At the waist of a walking exoskeleton, this piece carries one leg's bracket from beside the hip round to the backpack's mounting plate; it takes 60 N m about the hip axis, and 20 are needed a year, left and right alike. Measured outboard from the waist's centre, back from the hip axis, and from the piece's mid-height, the bracket bears on a plane 231 mm out (M5 screws 32 and 62 mm back, 16 mm up and down, and one 48 mm back at mid-height), and the mounting plate on a plane 178 mm back (M5 at 55 and 95 mm out, 15 mm up and down). Inside it stands the wearer's shell, with outer faces 206 mm out and 170 mm back and M5 screws 77 mm back and 28 mm out, all 12 mm up and down; the leg's cable needs a tie point at the corner.

The bracket and the plate lie at right angles, so one strip with one bend joins them without a weld. At the back, 8 mm just fills the space between shell and plate, and I keep that thickness throughout. It also gives ten turns of M5 thread, so no nuts are needed on the wearer's side.

The 60 N m bends the side run on edge but twists the back run, and the twist decides the height. With 50 mm, the plain strip between corner and plate sees 60,000 / (0.30 × 50 × 8²) = 62 MPa of shear, well within 6061-T6. It also leaves 6.5 mm of metal beyond the outermost threads.

The strip is laser-cut, rolled and then tapped. An inner radius of 70 mm stretches the outer skin by 8 / (2 × 74) = 5.4%, which the alloy stands cold. A 7 mm hole halfway round the bend, 14 mm below mid-height on the left arm, takes the cable tie. The right arm is the same piece turned over, so its hole lies 14 mm above mid-height, and a longer tie reaches from there round the lower edge, 39 mm away instead of 11. The arm stops 15 mm short of the centre line.

The part in CadQuery (millimetres):

```python
"""Frame arm."""

import math
import cadquery as cq

HIP_X = 248
HANGER_PAD = 11
BRACKET_T = 6
ARM_T = 8
ARM_H = 50
ARM_R = 70
ARM_FRONT = 23
ARM_END = 15
ARM_SIDE_SCREWS = ((32, -16), (32, 16), (62, -16), (62, 16), (48, 0))
ARM_BACK_SCREWS = [(x, z) for x in (55, 95) for z in (-15, 15)]
WAIST_SIDE_SCREWS, WAIST_BACK_SCREWS = ((77, -12), (77, 12)), ((28, -12), (28, 12))
WAIST_BACK = 170
ARM_TIE = (45, -14)


def sin(angle):
    return math.sin(math.radians(angle))


def cos(angle):
    return math.cos(math.radians(angle))


ARM_X = HIP_X - HANGER_PAD - BRACKET_T - ARM_T  # inner face of a frame arm


def on_arm_bend(radius, z):
    return ARM_X - ARM_R + radius * cos(ARM_TIE[0]), WAIST_BACK - ARM_R + radius * sin(ARM_TIE[0]), z


arm = (
    cq.Workplane("XY")
    .moveTo(ARM_X, ARM_FRONT)
    .lineTo(ARM_X, WAIST_BACK - ARM_R)
    .tangentArcPoint((ARM_X - ARM_R, WAIST_BACK), relative=False)
    .lineTo(ARM_END, WAIST_BACK)
    .lineTo(ARM_END, WAIST_BACK + ARM_T)
    .lineTo(ARM_X - ARM_R, WAIST_BACK + ARM_T)
    .tangentArcPoint((ARM_X + ARM_T, WAIST_BACK - ARM_R), relative=False)
    .lineTo(ARM_X + ARM_T, ARM_FRONT)
    .close()
    .extrude(ARM_H / 2, both=True)
)

side_holes = (
    cq.Workplane("YZ", origin=(ARM_X, 0, 0))
    .pushPoints([*ARM_SIDE_SCREWS, *WAIST_SIDE_SCREWS])
    .circle(5 / 2)
    .extrude(ARM_T)
)
back_holes = (
    cq.Workplane("XZ", origin=(0, WAIST_BACK, 0))
    .pushPoints([*ARM_BACK_SCREWS, *WAIST_BACK_SCREWS])
    .circle(5 / 2)
    .extrude(-ARM_T)
)
tie_plane = cq.Plane(
    origin=on_arm_bend(ARM_R - 1, ARM_TIE[1]),
    xDir=(0, 0, 1),
    normal=(cos(ARM_TIE[0]), sin(ARM_TIE[0]), 0),
)
tie_hole = cq.Workplane(tie_plane).circle(7 / 2).extrude(ARM_T + 2)

result = arm.cut(side_holes).cut(back_holes).cut(tie_hole)
```
